Fourteen lithium cells, 18.4 mm in diameter and 65 long, stand in seven rows of two at 20 mm pitch inside a watertight plastic case. One holder grips them at each end; we need 24,000 a year.

Datum: centre of the holder's outer face, z toward the cells. The case is 55.1 x 143.1 mm inside at z 0, with 19.5 mm corners, and widens 0.6° a side with z. Its ribs bear on the outer face at y ±10, ±30 and ±50, and, under the lower holder, lengthwise at x ±14 near both ends.

Strips 27 mm wide and 0.3 thick are welded across the cells' ends, centred on x 0, after the holder is on. No load may pass through them. At a cell's plus end the can's rim lies 0.3 mm under the cap, and a paper ring, 17.6 mm outside, 10 inside and 0.3 thick, brings it level; the rows stand plus up and plus down by turns.

At 30 m depth the water presses 2.9 kN through the case's roof onto the holders and cells, and 0.3 MPa on the case's long, flat sides. A cell may overheat.

Two loads cross here: one along the cells and one across them. Along them, 2.9 kN over 14 cells is about 210 N each. Every pocket has a 1.2 mm floor, of which a 28 mm slot for the strips leaves a ledge beyond x 14. The can's rim bears on roughly 54 mm2 of it, or 50 through the paper ring, at about 4 MPa, and the strips stay unloaded.

Across, six webs, 1.6 mm thick but thinned between the cells to 1.0 at the pockets' mouths, run from wall to wall between the rows, in line with the case's ribs, and prop its flat sides. Two short ribs at each end do the same there. The play to the case is 0.15 mm, so the walls come to rest early.

Rings of 1.1 mm round 18.5 mm pockets join into one block, since neighbours overlap at 20 mm pitch. They are 26 mm deep, which keeps the cells upright. It is moulded in flame-retardant PC-ABS, with the pockets drawn from their mouths, so no slide is needed.

CAD program (FreeCAD, mm):

```python
"""Cell holder. A ring round each cell, with a ledge on which the can's rim bears at either end, and webs from wall to wall that prop the case's flat sides against the water."""

import math
import FreeCAD as App
import Part
from FreeCAD import Vector

RIB_DRAFT = 0.6
RIB = 1.6
CASE = (64, 152, 24)
CASE_END_RIB_X = 14
CASE_PLAY = 0.15
CAP_WALL = 4.2
CELL_D = 18.4
CELL_PITCH = 20
CELL_ROWS = 7
HOLDER_FLOOR, HOLDER_H, HOLDER_WALL, HOLDER_SLOT = 1.2, 26, 1.1, 28
LINK_T = 0.3


def tan(angle):
    return math.tan(math.radians(angle))


def both_sides(spots):
    return [(side * x, *rest) for side in (1, -1) for x, *rest in spots]


def peg(x, y, z, to, d, draft=RIB_DRAFT):
    """An upright boss or hole, d across at z, that widens by the draft on its way up to the other height."""
    cone = Part.makeCone(d / 2, d / 2 + (to - z) * tan(draft), to - z, Vector(x, y, z))
    if x > 0:
        cone.rotate(Vector(x, y, z), Vector(0, 0, 1), 180)  # seam towards the neighbouring cell
    return cone


def rounded_outline(x, y, z, w, l, r):
    corners = [(1, 1), (-1, 1), (-1, -1), (1, -1)]
    if not r:
        points = [Vector(x + i * w / 2, y + j * l / 2, z) for i, j in corners]
        return Part.makePolygon(points + points[:1])
    arcs = [
        Part.makeCircle(r, Vector(x + i * (w / 2 - r), y + j * (l / 2 - r), z), Vector(0, 0, 1), 90 * k, 90 * (k + 1))
        for k, (i, j) in enumerate(corners)
    ]
    edges = []
    for arc, following in zip(arcs, arcs[1:] + arcs[:1]):
        edges += [arc, Part.makeLine(arc.Vertexes[-1].Point, following.Vertexes[0].Point)]
    return Part.Wire(edges)


def pad(x, y, z, to, w, l, r=0, draft=RIB_DRAFT):
    """An upright block, rib or pocket, w by l at z, that widens by the draft on its way to the other height."""
    ends = [rounded_outline(x, y, height, w + 2 * more, l + 2 * more, r and r + more) for height, more in ((z, 0), (to, abs(to - z) * tan(draft)))]
    return Part.makeLoft(ends, True, True)


def grown(outline, more):
    """Width, length and corner radius of a rounded outline, offset by more."""
    return outline[0] + 2 * more, outline[1] + 2 * more, outline[2] + more


ROWS_Y = [(k - (CELL_ROWS - 1) / 2) * CELL_PITCH for k in range(CELL_ROWS)]
CELLS = both_sides([(CELL_PITCH / 2, y) for y in ROWS_Y])
POCKET_D = CELL_D + 0.1
WEBS_Y = [y + CELL_PITCH / 2 for y in ROWS_Y[:-1]]  # between the rows


def case_ribs(z, to, thick):
    """A rib across the case between each two rows of cells, and two along it at each end."""
    across = [pad(0, y, z, to, CASE[0] + 2, thick) for y in WEBS_Y]
    start, end = ROWS_Y[-1] + CELL_D / 4, CASE[1] / 2
    return across + [pad(x, way * (start + end) / 2, z, to, thick, end - start) for x in (CASE_END_RIB_X, -CASE_END_RIB_X) for way in (1, -1)]


def holder_room(mouth, floor, play=0.0):
    """The room for a cell holder, from its mouth to its floor."""
    return pad(0, 0, mouth, floor, *grown(CASE, -CAP_WALL - play), draft=-RIB_DRAFT)


room = holder_room(HOLDER_H, 0, CASE_PLAY)
webs = [rib.common(room) for rib in case_ribs(0, HOLDER_H, RIB)]
rings = [peg(x, y, 0, HOLDER_H, POCKET_D + 2 * HOLDER_WALL) for x, y in CELLS]
holder = rings[0].multiFuse(rings[1:] + webs).removeSplitter()

pockets = [peg(x, y, HOLDER_FLOOR, HOLDER_H + 1, POCKET_D) for x, y in CELLS]
holder = holder.cut(pockets)

slot = Part.makeBox(HOLDER_SLOT, CASE[1], HOLDER_FLOOR + LINK_T + 1, Vector(-HOLDER_SLOT / 2, -CASE[1] / 2, -1))
holder = holder.cut(slot)

result = holder.removeSplitter()
Part.show(result)
```
